Breakers stand left and right of three busbars. In every third row both are fed from the middle bar, and this part links them to it.

- The bar is copper, 25 mm wide and 6 mm thick, tapped M5 through on its centre line.
- The two breaker terminals, 10 mm wide, lie 12 mm above the bar's face. They reach to within 2 mm of the centre line.
- M5 screws with 0.8 mm pitch hold the terminals, 8 mm either side of the centre line. They reach 7 mm below the terminals' underside.
- An insulating cover leaves a window of 28.2 x 12.8 mm round the part.
- It carries up to 120 A, 70 A of it to one side.
- The joint must stay tight through years of warming and cooling.
- 21,000 a year.

The part only has to fill a 12 mm height with copper, so it is a piece of 12 mm square bar, 27 mm long. Sawing and drilling need no special tool, and tin keeps the joints good.

Its foot covers the bar's width. Less the holes, about 237 mm² touch, and 120 A gives 0.5 A/mm².

One M5 cap screw in the middle holds it. The breaker terminals lie over that screw, so its head must sink: a counterbore 9 mm wide and 7 mm deep takes a 1.6 mm spring washer and the 5 mm head, and leaves the head 0.4 mm below the top. A 12 mm screw then enters the bar by 5.4 of its 6 mm.

The terminals' holes are tapped M5 right through at 8 mm from the middle. Only 1 mm of copper remains between each thread and the counterbore, which is the price of the close spacing.

CAD program (build123d, mm):

```python
"""Centre connector. Raises phase B to a row's two line screws."""

from build123d import *

M5 = 5
M5_HOLE = 5.5
CONNECTOR_H = 12
CENTRE_CONNECTOR_W = 12
CONNECTOR_PAD, LINE_SCREW_X = 13.5, 8
CAP_BORE_D, CAP_BORE_DEPTH = 9, 7
ABOVE = (Align.CENTER, Align.CENTER, Align.MIN)

with BuildPart() as connector:
    Box(2 * CONNECTOR_PAD, CENTRE_CONNECTOR_W, CONNECTOR_H, align=ABOVE)
    with Locations((0, 0, CONNECTOR_H)):
        CounterBoreHole(M5_HOLE / 2, CAP_BORE_D / 2, CAP_BORE_DEPTH)
    with GridLocations(2 * LINE_SCREW_X, 0, 2, 1):
        Hole(M5 / 2)

result = connector.part
```
